A potted sensor is closed at the back by this piece. It must keep liquid resin in, show a lamp and spread the cable's bending. Cured resin takes the cable's pull. The datum is the barrel's rear end face.

- Barrel: 16.6 mm outside, which nothing may exceed; seat 15.5 mm across, 5.5 mm deep.
- Cable: 4.7 mm jacket, parallel to the axis and 3.7 mm off it.
- Lamp: 3 mm across, 4 mm off the axis on the opposite side, tip 1.5 mm outside the datum. Its 3.8 mm rim ends 2.7 mm inside and must stay free.
- Circuit board: 12.7 x 1 mm, its corners rounded to 0.5 mm, on the axis between cable and lamp, ending 1.3 mm inside. It may arrive 1.5 mm off centre and must be guided.
- Resin enters by a 1.2 mm needle after fitting; air leaves beside it.
- Room behind the datum: 15 mm.
- Coolant, -25 to +70 °C; 100,000 a year.

Barrel, cable and lamp must all be sealed against liquid resin, which calls for a soft material: TPU, injection moulded with all openings along the pull.

The skirt is 15.8 mm across at the flange, 0.3 mm over its seat, and 5 mm long. The 1.5 mm flange stops it and ends flush with the lamp's tip. The lamp enters a funnel 4.8 mm wide, then a 2.9 mm lip that closes on its 3 mm body. Its rim stays about 1.2 mm short of the funnel's wall, so the flange alone sets the depth.

The cable sleeve reaches 9 mm from the datum. Its bore narrows from about 4.9 to 4.4 mm: the jacket starts freely and is gripped at the end, and the soft wall, 1.1 mm thick, bends with it.

Inside, two cheeks carry a groove that is 4.4 mm wide at the mouth and 1.3 mm at the bottom. Its ends are rounded, so it gathers a board up to about 1.5 mm off centre. A 2 mm port leaves an air gap round the needle.

CAD program (FreeCAD, mm):

```python
"""Rear plug."""

import math

import FreeCAD as App
import Part
from FreeCAD import Vector

PLAIN_D = 16.6
PLUG_SEAT_D = 15.5
DRAFT = 1
FIT_DRAFT = 0.5
GROOVE_SPAN = 10.8
LEAD_L = 0.5
LEAD_IN = 0.15
FLANGE_T, FLANGE_EDGE = 1.5, 0.6
SLEEVE_D, SLEEVE_L, SLEEVE_TAPER = 6.6, 9, 1.5
CABLE_Y, LAMP_Y, WINDOW_D = -3.7, 4, 3.2
SKIRT_L, PLUG_BORE, PLUG_PRESS, SLEEVE_BORE = 5, 13.4, 0.3, 4.4
PLUG_GROOVE = [(-SKIRT_L, 14.2, 4.4), (-SKIRT_L / 2, 13.9, 1.4), (0, 13.8, 1.3)]  # level, length, width
BOSS_D, BOSS_L, FUNNEL_D, LIP_D, LIP_AT, LIP_L = 6, 2, 4.8, 2.9, -1, 0.4  # the lamp's socket
PORT_D, PORT_X = 2, 3.9  # takes a 1.2 dosing needle and vents round it
AHEAD = Vector(0, 0, 1)


def lean(length, angle=DRAFT):
    return length * math.tan(math.radians(angle))


def polygon(points, y=0):
    """Face through (x, z) points, upright at y."""
    corners = [Vector(x, y, z) for x, z in points]
    return Part.Face(Part.makePolygon(corners + corners[:1]))


def slot(z, length, width):
    """Outline of a slot along x, level at z."""
    r = width / 2
    c = length / 2 - r
    return Part.Wire([
        Part.LineSegment(Vector(-c, -r, z), Vector(c, -r, z)).toShape(),
        Part.Arc(Vector(c, -r, z), Vector(c + r, 0, z), Vector(c, r, z)).toShape(),
        Part.LineSegment(Vector(c, r, z), Vector(-c, r, z)).toShape(),
        Part.Arc(Vector(-c, r, z), Vector(-c - r, 0, z), Vector(-c, -r, z)).toShape(),
    ])


def rims(shape, z):
    """Round edges that lie level at z."""
    return [e for e in shape.Edges
            if isinstance(e.Curve, Part.Circle) and abs(e.BoundBox.ZMin - z) < 1e-3 and abs(e.BoundBox.ZMax - z) < 1e-3]


flange, skirt, lip = PLAIN_D / 2, (PLUG_SEAT_D + PLUG_PRESS) / 2, LIP_D / 2
taper = lean(SLEEVE_L, SLEEVE_TAPER)

profile = polygon([(0, -SKIRT_L), (skirt - 2 * LEAD_IN, -SKIRT_L), (skirt - lean(SKIRT_L, FIT_DRAFT), LEAD_L - SKIRT_L),
                   (skirt, 0), (flange, 0), (flange - lean(FLANGE_T), FLANGE_T), (0, FLANGE_T)])
plug = profile.revolve(Vector(0, 0, 0), AHEAD, 360)
plug = plug.makeFillet(FLANGE_EDGE, rims(plug, FLANGE_T))

# hollow between two cheeks
draft = lean(SKIRT_L)
hollow = Part.makeCone(PLUG_BORE / 2, PLUG_BORE / 2 - draft, SKIRT_L, Vector(0, 0, -SKIRT_L))
span = polygon([(-GROOVE_SPAN / 2, -SKIRT_L), (GROOVE_SPAN / 2, -SKIRT_L),
                (GROOVE_SPAN / 2 - draft, 0), (draft - GROOVE_SPAN / 2, 0)], -PLAIN_D / 2)
plug = plug.cut(hollow.common(span.extrude(Vector(0, PLAIN_D, 0))))

# a flared groove in the cheeks gathers the board's end
groove = Part.makeLoft([slot(z, length, width) for z, length, width in PLUG_GROOVE], True, True)
plug = plug.cut(groove)

boss = Part.makeCylinder(BOSS_D / 2, BOSS_L, Vector(0, LAMP_Y, -BOSS_L))
boss = boss.fuse(Part.makeBox(BOSS_D, BOSS_D / 2, BOSS_L, Vector(-BOSS_D / 2, LAMP_Y, -BOSS_L))).removeSplitter()
plug = plug.fuse(boss).removeSplitter()

# the lamp slides through a funnel and a sealing lip; its rim stays free
socket = polygon([(0, -BOSS_L), (FUNNEL_D / 2, -BOSS_L), (lip, LIP_AT), (lip, LIP_AT + LIP_L),
                  (WINDOW_D / 2, 0), (WINDOW_D / 2, FLANGE_T), (0, FLANGE_T)], LAMP_Y)
plug = plug.cut(socket.revolve(Vector(0, LAMP_Y, 0), AHEAD, 360))

plug = plug.cut(Part.makeCylinder(PORT_D / 2, SKIRT_L + 2 * FLANGE_T, Vector(PORT_X, 0, -SKIRT_L)))

# the sleeve's bore narrows until it grips the jacket
cable = Vector(0, CABLE_Y, 0)
plug = plug.fuse(Part.makeCone(SLEEVE_D / 2 + taper, SLEEVE_D / 2, SLEEVE_L, cable)).removeSplitter()
plug = plug.cut(Part.makeCone(SLEEVE_BORE / 2 + taper, SLEEVE_BORE / 2, SLEEVE_L, cable)).removeSplitter()
plug = plug.makeFillet(FLANGE_EDGE, [max(rims(plug, SLEEVE_L), key=lambda e: e.Length)])

result = plug
Part.show(result)
```
